A model sailboat's rudder blade slides down into a holder that swings on the transom, and this is the holder's starboard half, with the steering lever. Origin: hinge axis at deck level, 5.5 mm behind the transom. The hinge pin is 4 mm. It is held by two fixed eyes, 8 mm round, between 0 and 7 mm down and between 35 and 42 mm down. The blade is a 29 × 5.2 mm foil with its nose 6 mm aft of the axis. A 1.8 mm rod steers it 16 mm to port of the axis and 11 mm down, with up to 27 N, through 35 degrees each way. The lever swings forward into a recess in the transom, open at the deck: 11 mm deep, 19 mm down, and from 5.5 to 23.5 mm to port of the axis. Water pushes the blade sideways with 4 N, centred about 100 mm down. An elastic cord from the blade's head needs an anchor aft. The port half is a separate piece glued on at the centreline. Wet; 60 a year.

The rod's 27 N sets the lever. At full helm about 22 N of it acts across the lever, 11 mm from its root. There the lever is 5 mm wide and 5.5 mm deep, so it sees 22 × 11 / 23 ≈ 11 MPa. The piece prints in PLA on its outer cheek with the lever pointing up, so this pulls the layers apart. That is why the root has a rib, which thins to 2 mm at the eye. The lever crosses the joint and so keys the port half in place.

The cheek is 4.5 mm thick and hollowed to half the blade's section with 0.3 mm of play, which leaves 1.6 mm at the thickest point of the blade. It holds the blade down to 42 mm. A knuckle fills the space between the two eyes with 0.3 mm at each end, and its corner is bevelled to swing past the transom. The hinge bore is 4.3 mm. A hook on the aft edge takes the cord.

CAD program (build123d, mm):

```python
"""Cassette starboard."""

from build123d import *

GLUE, PLAY = 0.15, 0.3  # gap a side in glued seats and in sliding fits
TRAY_TOP = -26
MINI = dict(case=(29, 13), shaft=8, below=20.5, above=6.5, lead=14, lugs=40, holes=(35, 0), hole=2.4, spline=4.8, teeth=21, screw=2)  # mini servo
HORN_GAP = 0.5
HORN_H = 5
HORN_T = 2
HINGE_D = 4
HINGE_L = 42
GUDGEON_H = 7
CASSETTE_HALF, CASSETTE_AFT, CASSETTE_TOP, KNUCKLE_R, HOOK_Z = 4.5, -37, -1, 4, -21
CASSETTE_HEAD = ((17, 2 * PLAY), (17, 4), (-9, 18), (-14, 18))  # slopes down over the deck
BLADE_NOSE = -6
BLADE_CHORD = 29
BLADE_T = 5.2
TILLER_R = 16
TILLER_T = 2
TILLER_RIB = 3.5
TILLER_TIP = 3.2
ROD_D = 1.8
ROD_BEND_R = 3
ROD_STEP = 7
ROD_Z = TRAY_TOP + MINI["above"] + HORN_GAP + HORN_H - HORN_T / 2
TILLER_Z = ROD_Z + ROD_STEP - ROD_BEND_R
AHEAD = (Align.MIN, Align.CENTER, Align.MIN)


def foil(chord, thick, grow=0.0, nose=0.0, tail=0.9):
    """A four-digit NACA section with a blunt tail, nose toward +x, grown by a gap or a wall."""
    def half(t):
        s = t * t
        return Vector(nose - chord * s, 5 * thick * (0.2969 * t - 0.126 * s - 0.3516 * s**2 + 0.2843 * s**3 - 0.1036 * s**4) + s**2 * tail / 2)

    side = [half(k / 10) + (half(k / 10 + 0.001) - half(k / 10 - 0.001)).normalized().cross(Vector(0, 0, 1)) * grow for k in range(1, 11)]
    side[-1] -= Vector(grow, 0)
    port = [Vector(nose + grow, 0), *side]
    starboard = [Vector(p.X, -p.Y) for p in port[::-1]]
    across, aft, steps = Vector(0, side[0].Y), (port[-1] - port[-2]) * 1.05, list(range(len(port)))
    return Face(Wire([Edge.make_spline(port, [across, aft], parameters=steps, scale=False), Edge.make_line(port[-1], starboard[0]),
                      Edge.make_spline(starboard, [Vector(-aft.X, aft.Y), across], parameters=steps, scale=False)]))


side = -1

top, bottom, front = -GUDGEON_H - PLAY, GUDGEON_H - HINGE_L + PLAY, -KNUCKLE_R - 2 * PLAY
with BuildPart() as half:
    with BuildSketch(Plane.XZ):
        Polygon((CASSETTE_AFT, -HINGE_L), (front, -HINGE_L), (front, bottom), (KNUCKLE_R, bottom), (KNUCKLE_R, top), (front, top), (front, 2 * PLAY), *CASSETTE_HEAD,
                (CASSETTE_HEAD[-1][0], CASSETTE_TOP), (CASSETTE_AFT, CASSETTE_TOP), align=None)
        # hook for the shock cord
        with Locations((CASSETTE_AFT, HOOK_Z)):
            Polygon((0, 7), (-4, 3), (-4, -3), (-2.4, -3), (-2.4, 0), (0, 0), align=None)
    extrude(amount=CASSETTE_HALF, dir=(0, side, 0))
    # the knuckle's corner is bevelled to swing past the transom
    with BuildSketch(Plane.XY.offset(bottom)):
        Polygon((1.6, side * CASSETTE_HALF), (KNUCKLE_R, side * 2), (KNUCKLE_R, side * CASSETTE_HALF), align=None)
    extrude(amount=top - bottom, dir=(0, 0, 1), mode=Mode.SUBTRACT)
    if side < 0:
        # the tiller grows from the starboard half and keys the port half
        with BuildSketch(Plane.XY.offset(TILLER_Z + TILLER_T / 2)):
            Polygon((front, 0), (KNUCKLE_R, 0), (KNUCKLE_R, 2), (0.4, 5), (0.4, 8), (TILLER_TIP, TILLER_R), (-TILLER_TIP, TILLER_R), (front, 5), align=None)
            with Locations((0, TILLER_R)):
                Circle(TILLER_TIP)
                Circle(ROD_D / 2 + 0.25, mode=Mode.SUBTRACT)
        extrude(amount=TILLER_T + TILLER_RIB, dir=(0, 0, -1))
        with BuildSketch(Plane.YZ):
            with Locations((0, TILLER_Z - TILLER_T / 2)):
                Polygon((7, -TILLER_RIB), (2 * TILLER_R, -TILLER_RIB), (2 * TILLER_R, 0), (TILLER_R - 2.5, 0), align=None)
        extrude(amount=6, both=True, mode=Mode.SUBTRACT)
    else:
        notch = TILLER_Z - TILLER_T / 2 - TILLER_RIB - GLUE
        with Locations((front - GLUE, 0, notch)):
            Box(10, 12, TILLER_T + TILLER_RIB + 2 * GLUE, align=AHEAD, mode=Mode.SUBTRACT)
    extrude(foil(BLADE_CHORD, BLADE_T, PLAY, BLADE_NOSE), amount=HINGE_L + 1, both=True, mode=Mode.SUBTRACT)
    Hole(HINGE_D / 2 + 0.15)

result = half.part
```
